A toy rotor drive needs this small gear on its motor's shaft, to bring 33,500 rpm down to about 10,000 at a crown gear of 30 teeth, module 0.3 and 20° pressure angle. The shaft is 1.0 mm thick and stands 3.9 mm out of the motor's face; the rotor's axis crosses it at right angles 7.3 mm from that face. Around the rotor's axis the crown gear has a 3.2 mm hub and teeth from 4.4 to 5.0 mm radius, with their roots 1.7 mm from the shaft's axis. The torque is 0.92 N mm at full throttle, and 3.5 N mm for up to 0.1 s when the rotor is stalled, in a closed pod warmed by the motor, and 400,000 pinions a year must go on with a hand press.

Thirty teeth and a ratio of 3.33 give 9 teeth, on a pitch radius of 1.35 mm. The load on them is 0.92 / 1.35 = 0.7 N at full throttle, and 3.5 / 1.35 = 2.6 N in a stall. One tooth then takes it about 0.45 mm above its root, which is 0.38 mm thick and shares the load over some 1.5 mm of its length: 6 x 2.6 x 0.45 / (1.5 x 0.38²) = 32 MPa. Moulded PA6, which yields at about 45 MPa when moist, carries that for 0.1 s, though with little to spare in a warm pod. Its toughness suits a press fit with only about 0.5 mm of wall under the teeth.

The bore is 0.95 mm for the 1.0 mm shaft, and blind at 3.3 mm. Its floor stops the hand press, so every pinion ends 0.6 mm off the motor's face without a gauge.

Overall the pinion is 4 mm long. The first millimetre is a plain collar, where the gate can sit clear of the teeth. The other 3 mm reach across the crown's whole tooth width and end 1.1 mm short of its hub. The tip radius of 1.63 mm stays 0.07 mm off the crown's roots.

The model, in build123d:

```python
"""Pinion. z = 0 is the collar's end, 0.6 mm off the motor's face, and +z runs out along the shaft."""

from math import acos, cos, degrees, radians, sin, tan
from build123d import *

GAP = 0.1
END_PLAY = 0.05
MOTOR_SHAFT_D = 1.0
MOTOR_SHAFT_L = 3.9
MODULE = 0.3
PINION_TEETH = 9
PRESSURE_ANGLE = 20
PINION_TIP_R, PINION_ROOT_R, PINION_TOOTH = 1.63, 1.0, 0.47
PINION_START, PINION_COLLAR, PINION_L = 0.6, 1.0, 4.0  # the floor of its blind bore ends the press
PINION_PRESS = 0.05
BASE = (Align.CENTER, Align.CENTER, Align.MIN)
CUT = Mode.SUBTRACT


def polar(r, heading, centre=(0, 0)):
    return centre[0] + r * cos(radians(heading)), centre[1] + r * sin(radians(heading))


def anticlockwise(points):
    area = sum(a[0] * b[1] - a[1] * b[0] for a, b in zip(points, [*points[1:], points[0]]))
    return list(points if area > 0 else reversed(points))


def outline(points, plane=Plane.XY, radius=0):
    with BuildSketch(plane) as sketch:
        Polygon(*anticlockwise(points), align=None)
        if radius:
            fillet(sketch.vertices(), radius)
    return sketch.sketch


def bore(d, mouth, end, lead_in=0.15):
    """A straight hole along z, with a lead-in at its mouth."""
    inward = lead_in if end > mouth else -lead_in
    with BuildPart() as hole:
        revolve(outline([(0, mouth), (d / 2 + lead_in, mouth), (d / 2, mouth + inward), (d / 2, end), (0, end)], Plane.XZ), Axis.Z)
    return hole.part


def pinion_flank(r):
    """Half a tooth's angle at that radius, on the involute."""
    pitch_r, involute = MODULE * PINION_TEETH / 2, lambda a: tan(a) - a
    base_r = pitch_r * cos(radians(PRESSURE_ANGLE))
    return degrees(PINION_TOOTH / 2 / pitch_r + involute(radians(PRESSURE_ANGLE)) - involute(acos(min(base_r / r, 1))))


base_r = MODULE * PINION_TEETH / 2 * cos(radians(PRESSURE_ANGLE))
radii = (base_r, (base_r + PINION_TIP_R) / 2, PINION_TIP_R)
with BuildSketch() as tooth:
    with BuildLine():
        for s in (1, -1):
            ThreePointArc(*[polar(r, s * pinion_flank(r)) for r in radii])
        Line(*[polar(PINION_TIP_R, s * pinion_flank(PINION_TIP_R)) for s in (1, -1)])
        Polyline(*[polar(r, s * pinion_flank(r)) for r, s in ((base_r, 1), (PINION_ROOT_R - GAP, 1), (PINION_ROOT_R - GAP, -1), (base_r, -1))])
    make_face()
with BuildPart() as part:
    with BuildSketch():
        Circle(PINION_ROOT_R)
        with PolarLocations(0, PINION_TEETH, start_angle=180):
            add(tooth.sketch)
    extrude(amount=PINION_L)
    Cylinder(PINION_TIP_R + END_PLAY, PINION_COLLAR, align=BASE)
    add(bore(MOTOR_SHAFT_D - PINION_PRESS, 0, MOTOR_SHAFT_L - PINION_START), mode=CUT)

result = part.part
```
